- Stands a drone's removable HDPE spray tank on a load cell. Three cups carry the tank.
- Datum: the top of the cell's button, 24 mm across with a 1 mm chamfer. The cell's body begins 10 mm below it and must not be touched.
- The tank's flat face lies 3 mm above the datum; the cup is fixed to it for good.
- The tank is lowered by hand and may arrive 6 mm off centre.
- Two of the cells are 340 mm apart on a metal frame. The tank grows and shrinks between 0 and 40 °C.
- Load: up to 450 N down in a hard landing.
- Spray liquid and washing.
- 3,000 a year.

Lowering a tank onto three small buttons by hand needs guidance. The cup opens as a cone to 36 mm, so it catches a 24 mm button 6 mm off centre and leads it in.

At the top the recess is 27 mm wide, 1.5 mm clear all round. HDPE grows about 0.15 mm per metre and degree, so over 340 mm and 40 degrees the tank changes by 2 mm, or 1 mm a cup. Without that play the cells would be pushed sideways and read wrongly.

The rim hangs 8.5 mm below the button's top and stays 1.5 mm off the cell's body. The floor is 3 mm thick. With 450 N on the button it sees about 1.2 MPa.

The cup is moulded in HDPE so that it can be spin-welded to the tank. The gate sits on a short upright band at the rim, away from the weld face.

The part in FreeCAD (millimetres):

```python
"""Tank cup. The three are spin-welded to the tank in one jig. The cone finds a weighing module's button, and the play lets the tank grow with heat."""

import FreeCAD as App
import Part
from FreeCAD import Vector

GATE_LAND = 2.5  # an upright band on a leaning wall, where a gate is cut off clear of the seats
BUTTON_D = 24
CUP_DEPTH, CUP_PLAY, CUP_CATCH = 8.5, 1.5, 6
CUP_FLOOR = 3


def turned(profile):
    """Points (radius, z) revolved about z."""
    points = [Vector(x, 0, z) for x, z in profile]
    face = Part.Face(Part.makePolygon(points + points[:1]))
    return face.revolve(Vector(0, 0, 0), Vector(0, 0, 1), 360)


r = BUTTON_D / 2
cup = turned([(0, 0), (r + CUP_PLAY, 0), (r + CUP_PLAY + 0.5, -3), (r + CUP_CATCH, -CUP_DEPTH), (r + CUP_CATCH + 2, -CUP_DEPTH),
              (r + CUP_CATCH + 1.95, GATE_LAND - CUP_DEPTH), (r + 5.2, -3), (r + 5, CUP_FLOOR), (0, CUP_FLOOR)])

result = cup
Part.show(result)
```
